Long 40 mm axles under a loaded stock cart bow upward, and one of them also carries a drive gear. Each needs an extra bearing part-way along, held from the cart's cross sill. With the axle's axis as datum, the sill's face is 110 mm to one side. It is a 75 mm square tube, from 40 mm below the axis to 35 mm above, with 8 mm corner radii. The bearing unit has a 130 mm square flange and four M14 bolts on a 102 mm square, and its bearing's centre stands 21 mm off the flange's back. The gear and the bowing together load it with up to 7 kN, nearly upright. Axles are fitted from below, already built up. There are two per cart, 120 a year in all.

The sill's edge is the tight spot. Between its corner radii only 59 mm is flat, and 7 kN at 110 mm puts 770 N m there. A 15 mm plate takes this at about 89 MPa, even if only the flat is counted. The bearing's centre lies 28.5 mm off the plate's, which adds about 53 MPa of twist, still well within S235.

Around the bearing the plate is 140 mm high, to back the whole flange. Toward the sill it tapers to the tube's 75 mm, and the weld runs along the 59 mm that lie against the flat.

A 44 mm slot leads from the axle's seat down through the lower edge, for an axle that arrives already built up. The four bearing bolts screw into M14 threads in the plate. The same laser-cut piece fits both axles. Holes are drilled and tapped in a jig.

The part in build123d (millimetres):

```python
"""Cart steady."""

from build123d import *

X, Y, Z = Vector(1, 0, 0), Vector(0, 1, 0), Vector(0, 0, 1)
SIDES = (-1, 1)
DOWN = (Align.CENTER, Align.CENTER, Align.MAX)
AXLE_SLOT = 44
STEADY_T = 15
UNIT_HOLES = 102
CART_TUBE = (75, 75, 4)
CART_Y = 882.5
LEG_BOTTOM = 100
WHEEL_D = 160
WHEEL_Y = 735
FLOOR_RAIL = (60, 50, 10)
AXLE_Z = FLOOR_RAIL[0] + WHEEL_D / 2


def at(x=0, y=0, z=0, up=Z, across=None):
    """A place whose z is `up` and whose x is `across`."""
    return Plane((x, y, z), x_dir=(Y if abs(up.X) == 1 else X) if across is None else across, z_dir=up).location


def grid(dx, dy, x=0, y=0):
    return [(x + a * dx / 2, y + b * dy / 2) for a in SIDES for b in SIDES]


def on(z, points):
    return [at(x, y, z) for x, y in points]


def outline(*corners, plane=Plane.XY):
    with BuildSketch(plane) as sketch:
        with BuildLine():
            Polyline(*corners, close=True)
        make_face()
    return sketch.sketch


def holes(d, depth, places):
    with Locations(*places):
        Cylinder(d / 2, depth, align=DOWN, mode=Mode.SUBTRACT)


def slots(length, width, depth, places):
    """Round-ended slots along x, `length` over all."""
    with BuildSketch(*map(Plane, places)) as sketch:
        SlotOverall(length, width)
    extrude(sketch.sketch, -depth, mode=Mode.SUBTRACT)


def axle_slot(t, places):
    """Open toward -y, so that the built-up shaft is lifted in."""
    slots(400 + AXLE_SLOT, AXLE_SLOT, t, [p * at(0, -200, t, Z, Y) for p in places])


def make_steady(*corners):
    """Carries a shaft's third bearing; `corners` reach across to the sill. The axle's axis is the origin, x runs toward the sill and y up."""
    with BuildPart() as plate:
        extrude(outline((-70, 70), (-70, -70), *corners), STEADY_T)
        axle_slot(STEADY_T, [at()])
        holes(14, STEADY_T, on(STEADY_T, grid(UNIT_HOLES, UNIT_HOLES)))
    return plate.part


TUBE = CART_TUBE[0]
CART_INSIDE = CART_Y - TUBE / 2
SILL_Y = CART_INSIDE - WHEEL_Y
SILL_CORNERS = ((SILL_Y - 30, -70), (SILL_Y, LEG_BOTTOM - AXLE_Z), (SILL_Y, LEG_BOTTOM + TUBE - AXLE_Z), (SILL_Y - 35, 70))

result = make_steady(*SILL_CORNERS)
```
